Lay out the control panel for an orchard robot. It carries six lit push buttons (heads 29 mm across), five selector switches (32 mm square plates) and the battery isolator. The first two kinds need 22.3 mm holes and have 27 mm nuts behind. The isolator has a 56 mm body, a flange 75 mm wide and 119 mm high, and two M5 screws 98 mm apart, one above and one below. Its two 96 V battery cables bolt on behind.

The panel closes a steel box, 340 × 172 mm outside, with a centred opening of 288 × 128 mm. All bodies and nuts must pass through that. From the centre, M5 rivet nuts sit in the box at (±125, ±75), (±156, ±45) and (0, ±75). Their 2 mm high heads stand in holes through a 3 mm foam seal.

Users wear gloves, and it rains. We need three a year.

The opening rules the layout: every body and nut has to fall inside 288 × 128 mm. Three rows at 40 mm pitch fit its height. The six buttons form two columns, with 11 mm between heads for a gloved finger. Three selectors stand in a column to their right and two at the far left. The isolator takes the right end, 106 mm from the centre, in a 57 mm hole.

I make the face from 3 mm aluminium 5052, laser-cut and powder coated, 332 × 164 mm, so it stays 4 mm inside the box's edges. That is thick enough to press in two M5 clinch nuts for the isolator. Its screws then go in from the front without holding nuts behind. To change it, the face must still come off, because its cables bolt on behind. One of them stays live at 96 V with the isolator off, so a fuse in the battery has to come out first.

Ten 5.5 mm holes match the box. Drawn down on the nut heads, the face squeezes its seal by a set amount.

The part in build123d (millimetres):

```python
"""Operator face."""

from build123d import *

CLEAR = {3: 3.2, 4: 4.5, 5: 5.5, 6: 6.6, 8: 9, 10: 11, 12: 13.5}  # clearance holes
CLINCH = {4: (5.4, 7.9, 2), 5: (6.4, 8.7, 2), 6: (8.7, 11, 4)}  # clinch nuts: shank, body, height
SHEET = 3
BOX = (340, 130, 172)
ISOLATOR_D = 56
ISOLATOR_EARS = 98


def corners(dx, dy, x=0, y=0):
    return [(x + i * dx / 2, y + j * dy / 2) for i in (-1, 1) for j in (-1, 1)]


def holes(points, d):
    with Locations(*points):
        Circle(d / 2, mode=Mode.SUBTRACT)


def span(size, middle=0):
    return middle - size / 2, middle + size / 2


FACE_HOLES = corners(250, 150) + corners(312, 90) + [(0, y) for y in span(150)]
BUTTONS, TOGGLES, ISOLATOR_AT = [(x, y) for x in (-62, -22) for y in (-40, 0, 40)], [(-124, -21), (-124, 21), (42, -40), (42, 0), (42, 40)], (106, 0)
ISOLATOR_SCREWS = [(0, y) for y in span(ISOLATOR_EARS)]

with BuildPart() as face:
    with BuildSketch():
        RectangleRounded(BOX[0] - 8, BOX[2] - 8, 4)
        holes(FACE_HOLES, CLEAR[5])
        holes([*BUTTONS, *TOGGLES], 22.3)
        holes([ISOLATOR_AT], ISOLATOR_D + 1)
        holes([(ISOLATOR_AT[0] + x, ISOLATOR_AT[1] + y) for x, y in ISOLATOR_SCREWS], CLINCH[5][0])
    extrude(amount=SHEET)

result = face.part
```
